- The low lifting foot of a 5 t jack. It goes under machines that stand 25 mm off the floor.
- Datum: ram axis, x towards the load, floor at z = 0, jack lowered.
- It hangs in a steel hood: a U-channel 83 mm wide inside, with 10 mm inside bends. The front plate spans x 100 to 109.5, and its lower edge is at z = 30. The two must act as one piece.
- It moves up and down in a fork 87 mm wide that starts at x = 76 and ends at x = 171.
- A guide shoe bears on its back at x = 78, held by two M5 screws at y ±12, z = 51.5.
- It must support the machine over at least 50 mm ahead of the hood and 70 mm of width, without slipping.
- Load: 49 kN, at worst at the tip; 1.5 times in proof.
- 1,500 a year.

The gap leaves little height: the underside is 1 mm off the floor and the face at 23.5, so the toe is 22.5 mm thick and 82.55 wide. With the load at the tip, the root bears 49 kN × 59 mm / 6,970 mm³ = 415 MPa, and 622 in proof. Structural steel would yield, and a weld at that corner would sit in the worst place.

Toe and shank are therefore one forged L in boron steel 23MnB4, hardened and tempered to 30 HRC. It yields at about 800 MPa and can still be welded. The weld softens it locally, so the seam needs a proof test.

The inside corner has a 6.5 mm radius, which leaves a groove below the hood's plate for the front seam. The shank overlaps the hood by 80 mm and thins to 12 mm at the top, where most of the load has passed into the welds. Its front corners are bevelled to clear the hood's bends. The back is milled flat for the shoe, and three shallow grooves grip the load.

The part in CadQuery (millimetres):

```python
"""Toe."""

from math import radians, tan
import cadquery as cq

POINT = tan(radians(31))  # height of a drill's point over its radius
SLIDE_L = 35
SLIDE_Z = 34
SLIDE_SCREWS = 24
SLIDE_M = 5
BAR_W = 82.55
HOOD_IN = 100
HOOD_R = 10
TOE_LIFT, TOE_FACE, TOE_FRONT, TOE_GROOVES, TOE_PITCH, TOE_R = 1, 23.5, 165.5, 136, 13.5, 2
HEEL_X, ROOT_R, SHANK_KNEE, SHANK_TOP, SHANK_TOP_T, FORGE_STOCK = 78, 6.5, 75, 110, 12, 1.5  # the toe's shank stands in the hood
GROOVE = 1.2
HOOD_Z = TOE_FACE + ROOT_R


def tapped_hole(at, tap, d, depth, tap_depth):
    """A drilled hole along x with its point; the thread is plain, at the major diameter."""
    tip = depth + d / 2 * POINT
    return (
        cq.Workplane("XY", origin=at)
        .polyline([(-1, 0), (-1, tap / 2), (tap_depth, tap / 2), (tap_depth, d / 2),
                   (depth, d / 2), (tip, 0.005), (tip, 0)])
        .close()
        .revolve(360, (0, 0, 0), (1, 0, 0))
    )


TOE_SIDE = [(HEEL_X - FORGE_STOCK, TOE_LIFT), (TOE_FRONT, TOE_LIFT), (TOE_FRONT, TOE_FACE), (HOOD_IN, TOE_FACE), (HOOD_IN, SHANK_TOP),
            (HOOD_IN - SHANK_TOP_T, SHANK_TOP), (HEEL_X - FORGE_STOCK, SHANK_KNEE - 4)]


def shank_corners():
    """The room of the hood's bends."""
    y = BAR_W / 2 - HOOD_R + 100
    return (
        cq.Workplane("XY", origin=(0, 0, HOOD_Z))
        .pushPoints([(HOOD_IN, -y), (HOOD_IN, y)])
        .polygon(4, 200)
        .extrude(2 * SHANK_TOP)
    )


def toe_forging(width):
    """Toe and shank in one piece, in the product's x and z, with stock on the back."""
    forging = cq.Workplane("XZ").polyline(TOE_SIDE).close().extrude(width / 2, both=True)
    for (x, z), radius in zip(TOE_SIDE, (6, TOE_R, TOE_R, ROOT_R, TOE_R, TOE_R, 20)):
        forging = forging.edges(cq.selectors.NearestToPointSelector((x, 0, z))).fillet(radius)
    return forging.cut(shank_corners())


# The root's radius leaves a J-groove under the hood's face, which the front seam fills
stock = cq.Workplane("XY").box(HEEL_X, 2 * BAR_W, 3 * SHANK_TOP, centered=(False, True, True))
vees = (
    cq.Workplane("XZ")
    .center(TOE_GROOVES, TOE_FACE)
    .rarray(TOE_PITCH, 1, 3, 1)
    .polygon(4, 2 * GROOVE)
    .extrude(BAR_W, both=True)
)
toe = toe_forging(BAR_W).cut(stock).cut(vees)
for side in (-1, 1):
    seat = (HEEL_X, side * SLIDE_SCREWS / 2, SLIDE_Z + SLIDE_L / 2)
    toe = toe.cut(tapped_hole(seat, SLIDE_M, SLIDE_M - 0.8, 12, 9))

result = toe
```
